In a wafer gate valve, this part shuts a 46 x 236 mm slit in a flat vacuum wall, held by two stems that press it on with 2.5 kN, against 1 bar from either side. Measured from the slit's centre on that wall, the stems' axes stand 20 mm off it at ±29 mm along the slit, and each ends level with the centre in a 19.9 mm spigot, 34 mm long, with an M8 thread in its top. To open, the door backs off up to 3.4 mm at its middle and 4.2 mm at its top, and its sealing face sinks 56.5 mm, in a cavity 40 mm wide with 262 mm of flat wall; its seal is renewed by lifting the door out from above, it works at 1e-8 mbar and up to 120 °C, and 300 a year are needed.

I mill the door from 6061-T6, 66 x 260 mm and 33 mm thick. That leaves 7 mm in the cavity for its retreat. Open, its edge lies 56.5 - 33 - 23 = 0.5 mm below the slit.

A 3.53 mm ring sits in a dovetail 2.7 mm deep, so it is squeezed 23% when metal meets metal. The groove's rounded lips stand 3.25 mm apart, which should keep the 3.5 mm ring in; its 2% stretch only draws it tight round the corners.

Thickness also keeps the ends on their seat. At about 3 N/mm, the ring pushes on each end beyond its stem with some 0.7 kN. Even if all of that acted 94 mm out, the 66 x 33 mm section would let the ends back by only about 0.027 mm: 0.014 mm from the bend beyond the stems and 0.013 mm from the bend between them.

Two 20 mm bores from below stop at half height, where the door stands on the spigots. Screws enter from above, so the door comes off and the stems stay in place. A 2.5 mm cross hole vents each screw hole through the back, and an M6 thread on top takes a handle.

CAD program (build123d, mm):

```python
"""Door."""

from collections import namedtuple
from math import radians, tan
from build123d import *

CAVITY = (40, 302)
Dovetail = namedtuple("Dovetail", "line r cord width depth entry angle lip_r", defaults=(3.53, 6, 2.7, 6.4, 60, 0.25))  # 23% squeeze, metal to metal
DOOR_SEAL = Dovetail((54, 246), 11)  # 1.7 kN brings the door's face onto the lapped seat; 21% squeeze is left against 1 bar
DOOR = (66, 260)
DOOR_R = 18
DOOR_T = 33
SPIGOT_D = 20
VENT_D = 2.5
STEM_Y = 29
X_DOOR = -CAVITY[0] / 2
LEAD_IN = 1
LEAD_ANGLE = 30
PITCH = {3: 0.5, 4: 0.7, 5: 0.8, 6: 1, 8: 1.25, 12: 1}
CLEAR = {3: 3.4, 4: 4.5, 5: 5.5, 6: 6.6, 8: 9}
HEAD_SEAT = {4: (8, 4.4), 5: (10, 5.5), 6: (11, 6.5), 8: (15, 8.5)}
SIDES = (-1, 1)
X = Vector(1, 0, 0)
Z = Vector(0, 0, 1)
STANDING = (Align.CENTER, Align.CENTER, Align.MIN)
Holes = namedtuple("Holes", "kind spots way d depth through seat lead_in", defaults=(False, None, 0))


def grid(xs, ys, zs):
    return [(x, y, z) for x in xs for y in ys for z in zs]


def both(*sizes):
    return [side * size for size in sizes for side in SIDES]


def clearance(spots, way, thread, depth, sunk=True):
    return Holes("drill", spots, way, CLEAR[thread], depth, True, HEAD_SEAT[thread] if sunk else None)


def pilot(holes):
    """Diameter and depth of the drilled hole under a thread or a reamed seat."""
    if holes.kind == "tap":
        return round(holes.d - PITCH[holes.d], 1), holes.depth + 1.6 * PITCH[holes.d]
    return (round(holes.d) - 0.2, holes.depth + 0.6) if holes.kind == "ream" else (holes.d, holes.depth)


DOOR_HOLES = [  # the door stands on the stems' ends and is screwed down from above; a handle in the middle thread lifts it out from above
    Holes("bore", grid([-X_DOOR], both(STEM_Y), [-DOOR[0] / 2]), Z, SPIGOT_D, DOOR[0] / 2, lead_in=LEAD_IN),
    clearance(grid([-X_DOOR], both(STEM_Y), [DOOR[0] / 2]), -Z, 8, DOOR[0] / 2),
    Holes("drill", grid([DOOR_T], both(STEM_Y), [DOOR[0] / 6]), -X, VENT_D, DOOR_T + X_DOOR, True),
    Holes("tap", [(DOOR_T / 2, 0, DOOR[0] / 2)], -Z, 6, 12)]


def flared(d, lead_in):
    return d / 2 + lead_in * tan(radians(LEAD_ANGLE))


def sink(table):
    """Cuts a table of holes into the part being built."""
    for holes in table:
        with Locations(*[Plane(spot, z_dir=holes.way) for spot in holes.spots]):
            for d, depth in sorted({(holes.d, holes.depth), None if holes.through else pilot(holes), holes.seat} - {None}):
                Cylinder(d / 2, depth, align=STANDING, mode=Mode.SUBTRACT)
            if holes.lead_in:
                Cone(flared(holes.d, holes.lead_in), holes.d / 2, holes.lead_in, align=STANDING, mode=Mode.SUBTRACT)


def span(us, vs, mode=Mode.ADD):
    """Adds the rectangle between two pairs of coordinates to the sketch being built."""
    with Locations((sum(us) / 2, sum(vs) / 2)):
        Rectangle(abs(us[1] - us[0]), abs(vs[1] - vs[0]), mode=mode)


def mouth(ring):
    return ring.width - 2 * ring.depth / tan(radians(ring.angle))


def dovetail(ring):
    """The room of a dovetail groove under z = 0, with rounded lips and the cutter's entry hole, which vents it and shares its floor."""
    with BuildPart() as part:
        with BuildSketch(mode=Mode.PRIVATE) as line:
            RectangleRounded(*ring.line, ring.r)
        with BuildSketch(Plane.XZ) as section, Locations((ring.line[0] / 2, 0)):
            Polygon((-ring.width / 2, -ring.depth), (ring.width / 2, -ring.depth), (mouth(ring) / 2, 0), (-mouth(ring) / 2, 0), align=None)
            span(both(ring.width / 2), (0, 1))
            fillet(section.vertices().group_by(Axis.Y)[1].sort_by(Axis.X)[1:3], ring.lip_r)
        sweep(path=line.sketch.wire())
        with Locations((ring.line[0] / 2, 0, -ring.depth)):
            Cylinder(ring.entry / 2, ring.depth, align=STANDING)
    return part.part


def facing(side, x, z):
    """A plane that looks along the wafer's way, with its y along the slit."""
    return Plane((x, 0, z), x_dir=-Z, z_dir=side * X)


groove = dovetail(DOOR_SEAL)
with BuildPart() as part:
    with BuildSketch(facing(1, 0, 0)):
        RectangleRounded(*DOOR, DOOR_R)
    extrude(amount=DOOR_T)
    with Locations(facing(-1, 0, 0)):
        add(groove, mode=Mode.SUBTRACT)
    sink(DOOR_HOLES)

result = part.part
```
